After a goal in a tabletop foosball game, this part catches the 20 mm ball and brings it to an opening in the end panel. Heights are from the table, sideways positions from the middle as seen from outside, and depths from the panel's inner face. The opening is 52 mm wide and 25 mm high, centred 67 mm to the right and 29.5 mm up. The goal mouth lies 24.5 mm deep, reaches 37 mm to each side and starts at the field's surface, 39 mm up; the field is 3 mm thick and ends 24.9 mm deep. The panel is 4 mm thick and has two 3.8 mm holes 28.5 mm up, 54 mm to the left and 101.5 mm to the right, for 3.5 x 16 mm countersunk wood screws. From 58.3 mm up, the outer wall leans inwards by 20 degrees, under a lid at 78.5 mm. Hard shots must not bounce back out. The game needs two, so 100,000 a year.

The ball has to lose its speed, drop below the field and roll sideways. I mould the tray in polypropylene with 2 mm walls, open towards the panel. Above the field the side walls thin to 1.3 mm at the goal, as the drafts of their two faces run towards each other.

The floor falls 3 degrees from both sides to the middle of the opening, where it is 13 mm up. The opening's rim is at 17 mm, so a 4 mm lip holds the ball. The mould's 1 degree draft also tips the floor towards the panel.

The back wall stops 0.4 mm under the field. Above it the tray is open to the goal. A hood starts at the panel 46 mm up and leans 25 degrees towards the field, so a shot is turned down. The space behind the hood is cut away, which clears the leaning outer wall.

Two bosses beside the channel, 7 mm across and 14 mm long, take screws through the panel.

The part in CadQuery (millimetres):

```python
"""Return tray. Open toward the end panel at z = 0; its back wall stands under the end of the playfield."""

from math import radians, tan
import cadquery as cq

LENGTH = 485
WIDTH = 285
SIDE = 9
BAND = 1
INSIDE = WIDTH - 2 * SIDE
FIELD_Z, FIELD_T = 39, 3
FIELD_PLAY = 0.4
BOARD, TOP = 4, 82.5  # board thickness; height of the cover
END_Y, GOAL_Y = LENGTH / 2 - BAND, 209
CHAMBER = END_Y - GOAL_Y - 2 * BOARD
PORT_X = 67
TRAY_PILOT = 2.7
TRAY_SCREWS = [(-54, 28.5), (101.5, 28.5)]
TRAY_LEFT, TRAY_RIGHT, TRAY_LOW, TRAY_HIGH = -47, 94.5, 13, 70
TRAY_WALL, TRAY_FALL, TRAY_BOSS, TRAY_BOSS_L = 2, 3, 7, 14
HOOD_Z, HOOD_LEAN, HOOD_LAND = 46, 25, 0.6  # leans over the tray and turns a shot down into it
SILL = FIELD_Z - FIELD_T - FIELD_PLAY  # top of the tray's back wall
DRAFT, PIN_DRAFT = 1, 0.6


def slant(length, angle):
    return length * tan(radians(angle))


def tray_floor(x):
    """It falls from both ends to the middle of the ball opening."""
    return TRAY_LOW + slant(abs(x - PORT_X), TRAY_FALL)


def tray_outline(grow, top):
    left, right = TRAY_LEFT - grow, TRAY_RIGHT + grow
    points = [(x, tray_floor(x) - grow) for x in (left, PORT_X, right)] + [(right, top), (left, top)]
    return cq.Sketch().polygon(points + points[:1]).vertices("not (<Y or >Y)").fillet(1 + grow)


def behind_hood(foot, land):
    return (
        cq.Workplane("YZ")
        .polyline([(foot, 1), (foot, -land), (TOP, -land - slant(TOP - foot, HOOD_LEAN)), (TOP, 1)])
        .close()
        .extrude(INSIDE / 2, both=True)
    )


def tray_hollows():
    """The channel below the field, the throat under the hood, and the room behind the hood."""
    channel = cq.Workplane("XY").placeSketch(tray_outline(0, HOOD_Z)).extrude(-CHAMBER, taper=DRAFT)
    depth = CHAMBER + TRAY_WALL
    grow = slant(depth, PIN_DRAFT)  # the throat widens toward the back
    throat = (
        cq.Workplane("XY", origin=(0, 0, -depth))
        .moveTo((TRAY_LEFT + TRAY_RIGHT) / 2, (SILL + TOP) / 2)
        .rect(TRAY_RIGHT - TRAY_LEFT + 2 * grow, TOP - SILL - 1 + 2 * grow)
        .extrude(depth, taper=PIN_DRAFT)
        .cut(behind_hood(HOOD_Z, HOOD_LAND))
    )
    return channel, throat, behind_hood(HOOD_Z + (TRAY_WALL - HOOD_LAND) / tan(radians(HOOD_LEAN)), 0)


tray = (
    cq.Workplane("XY")
    .placeSketch(tray_outline(TRAY_WALL, TRAY_HIGH))
    .extrude(-CHAMBER - TRAY_WALL, taper=DRAFT)
)
for (x, y), wall in zip(TRAY_SCREWS, (TRAY_LEFT, TRAY_RIGHT)):
    rib = cq.Workplane("XY").moveTo(wall, y).rect(2 * abs(x - wall), TRAY_WALL).extrude(-TRAY_BOSS_L, taper=DRAFT)
    boss = cq.Workplane("XY").moveTo(x, y).circle(TRAY_BOSS / 2).extrude(-TRAY_BOSS_L, taper=DRAFT)
    tray = tray.union(rib).union(boss)
for hollow in tray_hollows():
    tray = tray.cut(hollow)
tray = tray.cut(
    cq.Workplane("YZ")
    .polyline([
        (SILL, -CHAMBER - TRAY_WALL),
        (TOP, -CHAMBER - TRAY_WALL),
        (TOP, 0.3 - CHAMBER),
        (SILL + 0.1, 0.3 - CHAMBER),
    ])
    .close()
    .extrude(INSIDE / 2, both=True)
)
tray = tray.cut(
    cq.Workplane("XY")
    .pushPoints(TRAY_SCREWS)
    .circle(TRAY_PILOT / 2 + 0.1)
    .extrude(-TRAY_BOSS_L, taper=PIN_DRAFT)
)

result = tray
```
